Under each motor of a multirotor is an aluminium seat, hollow from below, where the motor's three leads are joined. This part closes the hollow. Dimensions are from the motor's axis and the seat's lower rim.
- The rim's outside radius is 21.4 mm; the hollow's radius is 19 mm.
- Two lobes of 4.5 mm radius stand in the hollow at 15 mm either side of the axis, square to the arm. Each has an M3 thread, 9 mm deep, open downwards.
- The plugs on the leads need at least 10 mm of depth below the rim.
- It hangs in the open, in rain and rotor wash, and water mustn't collect in it.
- It comes off for work on the motor's screws.
- 320 are needed a year.

Even 320 a year don't pay for a mould, so the cap is sintered in PA12 and painted. It is a cup 13 mm deep with a 1.6 mm floor, which gives the plugs 11.4 mm. Its radius of 21.3 mm keeps it just inside the seat's rim.

Two short lips reach 2 mm up into the hollow with 0.3 mm of play and centre the cap before the screws go in. They are left out near the lobes, where they would collide.

Under each lobe a solid column carries the screw. The head sits 10 mm up inside the column, so only 3 mm of nylon is clamped and an M3 × 8 screw still gets 5 mm of thread. A 10 mm hole in the middle of the floor lets water out. Across a 3 mm hole surface tension would bear 96 Pa, or nearly 10 mm of water from the tip of the hanging drop, so on a parked aircraft some 6 mm could stand over the floor, round the plugs. Across 10 mm it bears at most 29 Pa, or not quite 3 mm of water, and a drop round enough for that would itself hang 5 mm deep. So it falls, and holds no water above the floor.

The model, in FreeCAD:

```python
"""Cap."""

import FreeCAD as App
import Part
from FreeCAD import Vector

SEAT_ROOM_R = 19
SEAT_LOBE_R = 4.5
CAP_TOP_R, CAP_LOW_R, CAP_H, CAP_EDGE, CAP_BAND, CAP_STEP = 21.3, 20.3, 13, 1.5, 8, 0.6
CAP_WALL, CAP_SCREW_Y, CAP_GRIP, CAP_LIP = 1.6, 15, 3, 2
CLEAR = {2.5: 2.9, 3: 3.4, 4: 4.5, 5: 5.5}    # clearance holes
SIDES = (1, -1)
CAP_SCREWS = [(0, s * CAP_SCREW_Y) for s in SIDES]


def turned(profile):
    """A round piece from its half section, as (radius, z)."""
    points = [Vector(r, 0, z) for r, z in profile]
    face = Part.Face(Part.makePolygon(points + points[:1]))
    return face.revolve(Vector(0, 0, 0), Vector(0, 0, 1), 360)


cap = turned([(0, 0), (0, -CAP_H), (CAP_LOW_R, -CAP_H), (CAP_TOP_R - CAP_STEP, -CAP_BAND - CAP_STEP), (CAP_TOP_R, -CAP_BAND), (CAP_TOP_R, 0)])
low_edge = [e for e in cap.Edges if isinstance(e.Curve, Part.Circle) and e.CenterOfMass.z < -CAP_H + 0.01]
cap = cap.makeFillet(CAP_EDGE, low_edge)
room_h = CAP_H - CAP_WALL
cap = cap.cut(Part.makeCone(CAP_LOW_R - CAP_WALL - 0.5, SEAT_ROOM_R - 0.3 - CAP_WALL, room_h, Vector(0, 0, -room_h)))
lobes = [Part.makeCylinder(SEAT_LOBE_R, CAP_H - 1, Vector(x, y, 1 - CAP_H)) for x, y in CAP_SCREWS]

# two lips centre it in the seat
lips = Part.makeCylinder(SEAT_ROOM_R - 0.3, CAP_LIP)
lips = lips.cut(Part.makeCylinder(SEAT_ROOM_R - 0.3 - CAP_WALL, CAP_LIP))
lips = lips.common(Part.makeBox(2 * SEAT_ROOM_R, CAP_SCREW_Y, CAP_LIP, Vector(-SEAT_ROOM_R, -CAP_SCREW_Y / 2, 0)))
cap = cap.multiFuse(lobes + [lips]).removeSplitter()

for x, y in CAP_SCREWS:
    base = Vector(x, y, -CAP_H)
    cap = cap.cut(Part.makeCylinder(CLEAR[3] / 2, CAP_H, base))
    cap = cap.cut(Part.makeCylinder(3.1, CAP_H - CAP_GRIP, base))
cap = cap.cut(Part.makeCylinder(5, CAP_H, Vector(0, 0, -CAP_H)))      # drain, too wide for a drop to hold water above the floor

result = cap.removeSplitter()
Part.show(result)
```
